- Stops a finger from reaching a sprung key in the underside of a reticle pod, while the opener's latch pin can still enter.
- Datum: the key's rod, seen from below; y points outward, z = 0 is the pod's underside.
- Lies flush in a recess 46.4 mm long and 2 mm deep, with its outer wall at y = 16 and R3.5 corners. The recess is open towards the pod's door, which needs the space up to y = 0.5.
- M2.5 threads at (±17.5, 8.25).
- Latch pin: Ø3, moving from y = 4.2 to 9.5, with the pod up to 0.5 mm off centre. It enters from below.
- The key's foot swings 4.3 mm above the underside.
- Washed in deionised water. 400 a year.

This is a small flat plate, so it is laser-cut from stainless sheet, which can be washed bare. Two millimetres fills the recess, leaves 2.3 mm under the key's foot, and is thick enough for a countersunk M2.5 head to lie flush.

Its outline is 46 × 15.1 mm, with 0.2 mm of play to the recess and to the door's space. A slot 6 mm wide, open at the inner edge, lets the latch pin in. It ends in a half circle round the pin's outermost place, so there is 1.5 mm round the pin and still 1 mm with the pod off centre. Six millimetres is too narrow for a fingertip. The slot's mouth is rounded by 1.6 mm, and the plate is tumbled, because gloves touch it when the pod is washed.

CAD program (build123d, mm):

```python
"""Key guard. Lies flush in the frame's underside, with the rod over y = 0."""

import math
from build123d import *

CRANK_R, PAST_CENTRE = 10, 3
LINK_L = 46
STEM_L = 56.5


def crank_pin(swing=0):
    """The rear crank pin, with the lever swung so far from open."""
    angle = math.radians(90 - PAST_CENTRE + swing)
    return CRANK_R * math.cos(angle), CRANK_R * math.sin(angle)


def slider_y(swing=0):
    """The rear slider's link pin."""
    x, y = crank_pin(swing)
    return y + math.sqrt(LINK_L**2 - x**2)


LATCH_Y = slider_y() + STEM_L
DOOR_PLAY = 0.5
ROD_Y = 103
FORK_W = 6
KEY_BAY_OUT = 16
GUARD_L, GUARD_T, GUARD_PLAY, GUARD_PITCH = 46, 2, 0.2, 35  # a plate under each key lets in the latch pin, but no finger
GUARD_W, GUARD_Y = KEY_BAY_OUT - DOOR_PLAY - 2 * GUARD_PLAY, (KEY_BAY_OUT + DOOR_PLAY) / 2
GUARD_SCREWS = [(s * GUARD_PITCH / 2, GUARD_Y) for s in (-1, 1)]
CLEAR = {2.5: 2.9, 3: 3.4, 4: 4.5, 5: 5.5, 6: 6.6}
SINK = 2.24  # ISO 10642 head, in diameters
SMALL_R, INSIDE_R = 1.6, 3.5  # corners of the slot's mouth, and of the outline, which match the recess


def under(points, z):
    """Places on a face that looks down."""
    return [Location((x, y, z), (180, 0, 0)) for x, y in points]


with BuildPart() as guard:
    with BuildSketch() as plan:
        with Locations((0, GUARD_Y)):
            RectangleRounded(GUARD_L, GUARD_W, INSIDE_R)
        SlotCenterPoint((0, 0), (0, LATCH_Y - ROD_Y), FORK_W, mode=Mode.SUBTRACT)
        fillet(plan.vertices().sort_by_distance((0, 0))[:2], SMALL_R)
    extrude(amount=GUARD_T)
    with Locations(*under(GUARD_SCREWS, 0)):
        CounterSinkHole(CLEAR[2.5] / 2, 2.5 * SINK / 2, counter_sink_angle=90)

result = guard.part
```
